This hub is the pivot of a robot's wrist, carried from one side only. It joins the wrist body to its driving ring gear, and a second shaft runs through its middle. Torque: 28 N m rated, 75 N m peak.

All on one axis; zero is where the main bearing's inner ring begins, positive toward the ring gear.
- Main bearing: 50 x 80 x 13, from 0 to 13, inner ring 63.8 mm outside.
- Seal: bore 70, from -7 to -2.
- Wrist body: face at -8, with a 54 mm bore behind it; seven M4 screws on a 63 mm circle, 32° apart.
- Inner shaft: two 15 x 35 x 11 bearings, from -11 to 0 and from 2 to 13.
- Ring gear: a 50 mm spigot enters the main bearing as far as 11.5, and a shimmed flange presses on its inner ring; twelve M3 screws on a 42.5 mm circle.

The gears mesh only if all seats run true to each other. 150 a year.

Everything here hangs on concentricity, so the hub is one turned piece of C45. The two small bearings' seats open toward opposite ends, so it is ground in two chuckings. Held by its rim, it gets the 50 mm seat and the 35 mm seat inside that. It is then turned round, bolted to a faceplate by its M3 threads and clocked on the 50 mm seat to within 0.005 mm, for the pilot, the seal land and the other 35 mm seat.

Outside, from the wrist end, come a 54 mm pilot, a 70 mm rim that is both bolting flange and seal land, a 60 mm shoulder and the 50 mm bearing seat. The shoulder stands 0.5 mm out, so that the rim can't touch the bearing's fixed outer ring. The seat ends at 11.3, which is 0.2 mm short of the gear's spigot. The gear therefore clamps the bearing, not the hub.

Inside, a 2 mm web with a 29 mm hole separates the two small bearings and gives both outer rings their shoulder.

The wall between the 35 and 50 mm diameters is 7.5 mm, with the M3 threads in its middle. Peak torque passes by friction through the clamped inner ring, at a mean radius of 27.5 mm: 75 / 0.0275 = 2.73 kN of friction. At a coefficient of 0.12 that takes 2.73 / 0.12 = 22.7 kN of clamping, about 1.9 kN a screw. The M3 screws are of class 12.9 and give about 3.5 kN each when fully tightened. The M4 threads go right through the rim and need sealant.

The model, in CadQuery:

```python
"""J5 hub. Its z runs from the wrist's centre toward the ring gear; the brief's zero, where the main bearing begins, is at z = 47."""

import cadquery as cq

SNUG = 0.005  # what the ground pilot is under the wrist body's bore
TIGHT = 0.01  # what a seat is under the bearing that is pressed into it
NIP = 0.2  # the gap between the hub's end and the gear's spigot, so that the gear clamps the bearing
PITCH = {3: 0.5, 4: 0.7}

CROSS_BORE, CROSS_OUTSIDE, CROSS_WIDTH = 15, 35, 11  # angular contact ball bearing 7202 B
J5_BORE, J5_OUTSIDE, J5_WIDTH = 50, 80, 13  # crossed roller bearing
HUB_FACE = 39
J5_SEAT = 47  # where the J5 bearing begins, outward from the centre
J5_BACK = J5_SEAT + J5_WIDTH
J5_SEAL = (70, 78, 5)
CROSS_SPACER = 2
CROSS_SEATS = (J5_BACK - 2 * CROSS_WIDTH - CROSS_SPACER, J5_BACK - CROSS_WIDTH)
RING5_FOOT, RING5_WEB = J5_BACK - 1.5, J5_BACK + 3.5
HUB_END = RING5_FOOT - NIP
RING5_THREAD = 12 - (RING5_WEB - HUB_END) + 2 * PITCH[3]
CROSS_ROOM, CROSS_SEAT = 54, CROSS_OUTSIDE - TIGHT


def make_j5_hub():
    start = CROSS_SEATS[0]
    land = J5_SEAL[0] / 2
    pilot = (CROSS_ROOM - SNUG) / 2
    journal = J5_BORE / 2
    seat = CROSS_SEAT / 2
    edge = 0.3
    profile = [
        # outside, upward
        (pilot - edge, start),
        (pilot, start + edge),
        (pilot, HUB_FACE),
        (land - 0.5, HUB_FACE),
        (land, HUB_FACE + 1.5),
        (land, J5_SEAT - 0.5 - edge),
        (land - edge, J5_SEAT - 0.5),
        (30, J5_SEAT - 0.5),
        (30, J5_SEAT),
        (journal, J5_SEAT),
        (journal, HUB_END - edge),
        (journal - edge, HUB_END),
        # inside, downward
        (seat + edge, HUB_END),
        (seat, HUB_END - edge),
        (seat, CROSS_SEATS[1]),
        (14.5, CROSS_SEATS[1]),
        (14.5, CROSS_SEATS[1] - CROSS_SPACER),
        (seat, CROSS_SEATS[1] - CROSS_SPACER),
        (seat, start + edge),
        (seat + edge, start),
    ]
    hub = cq.Workplane("XZ").polyline(profile).close().revolve(360, (0, 0), (0, 1))

    # the screws go in with thread sealant
    hub_screws = (
        cq.Workplane("XY", origin=(0, 0, HUB_FACE))
        .polarArray(63 / 2, -6, 192, 7)
        .circle(4 / 2)
        .extrude(J5_SEAT - HUB_FACE)
    )

    # blind tapped holes with the drill's run-out
    ring_spots = cq.Workplane("XY", origin=(0, 0, HUB_END)).polarArray(42.5 / 2, 0, 360, 12)
    threads = ring_spots.circle(3 / 2).extrude(-RING5_THREAD)
    drills = ring_spots.circle((3 - PITCH[3]) / 2).extrude(-(RING5_THREAD + 2 * PITCH[3]))

    return hub.cut(hub_screws).cut(threads).cut(drills)


result = make_j5_hub()
```
